At the top of a robot's vertical slide, a fixed block stops the carriage and holds the upper end of a cover strip, while a belt runs through it. Take x up from the block's lower face, y across and z out from the mounting plate: M4 screws come through that plate at x 11, y ±24; the belt fills y ±10.4 from z 32.5 to 47.5; the strip's inner faces lie at y ±33.5 and z 65.5, with its M3 screws at x 11, z 58 on both sides; and a rubber buffer, 4 mm thick with an M3 stud, hangs from the lower face at y -26, z 36. The carriage arrives with 6.2 kg at 0.3 m/s, and the motor's mount leaves 24 mm of height; 300 are needed a year.

The belt has to pass and both sides of the strip need threads, so the block is a U: solid up to z = 28, then two ears with a 30 mm channel between them. It is milled from 6061.

The ears end at y = ±33.3, so the strip slides over them with 0.2 mm a side, and at z = 63.5, 2 mm under its front. Each is 18.3 mm thick, enough for M3 threads 7 mm deep, and one also takes the buffer.

The carriage brings ½ x 6.2 x 0.3² = 0.28 J. If the buffer gives 2 mm, the mean force is 140 N and the peak about twice that, 280 N at z = 36, which tips the block with 10 N m. Over the 11 mm from its edge to the two M4 screws, that is about 460 N a screw, well within what they hold. The block is 22 mm long, which leaves 2 mm to the motor's mount.

The model, in CadQuery:

```python
"""Z head block."""

import cadquery as cq

PITCH = {3: 0.5, 4: 0.7, 5: 0.8, 6: 1, 8: 1.25, 10: 1.5}
TAP_DRILL = {3: 2.5, 4: 3.3, 5: 4.2, 6: 5, 8: 6.8, 10: 8.5}

BLOCK_TOP = 24
FLANGE_D = 24
COVER_WALL = 2.5
Z_RIB_Y = 26
Z_BRIDGE_Z = 52
Z_BELT_Z = Z_BRIDGE_Z - BLOCK_TOP  # the floor of the belt's channel
Z_HEAD_L = 22
Z_BLOCK_SCREW_YS = (24, -24)
Z_BUFFER_AT = (-Z_RIB_Y, 36)
Z_STRIP_HALF = 36
Z_STRIP_FRONT = 68
Z_STRIP_SCREW_Z = 58


def tap(places, size, depth):
    """A blind thread; the drill goes three pitches further."""
    thread = places.circle(size / 2).extrude(depth)
    drill = places.circle(TAP_DRILL[size] / 2).extrude(depth + 3 * PITCH[size])
    return thread.union(drill)


def make_z_head_block():
    """A block at an end of the Z rail: a channel for the belt between two ears that carry the strip."""
    half, gate, top = Z_STRIP_HALF - COVER_WALL - 0.2, FLANGE_D / 2 + 3, Z_STRIP_FRONT - COVER_WALL - 2
    middle = Z_HEAD_L / 2
    block = (
        cq.Workplane("YZ")
        .polyline([
            (half, 0), (half, top), (gate, top), (gate, Z_BELT_Z),
            (-gate, Z_BELT_Z), (-gate, top), (-half, top), (-half, 0),
        ])
        .close()
        .extrude(Z_HEAD_L)
    )
    block_screws = cq.Workplane("XY").pushPoints([(middle, y) for y in Z_BLOCK_SCREW_YS])
    back_screw = cq.Workplane("XZ", origin=(0, half, 0)).pushPoints([(middle, Z_STRIP_SCREW_Z)])
    front_screw = cq.Workplane("ZX", origin=(0, -half, 0)).pushPoints([(Z_STRIP_SCREW_Z, middle)])
    buffer_screw = cq.Workplane("YZ").pushPoints([Z_BUFFER_AT])
    return (
        block
        .cut(tap(block_screws, 4, 10))
        .cut(tap(back_screw, 3, 7))
        .cut(tap(front_screw, 3, 7))
        .cut(tap(buffer_screw, 3, 6))
    )


result = make_z_head_block()
```
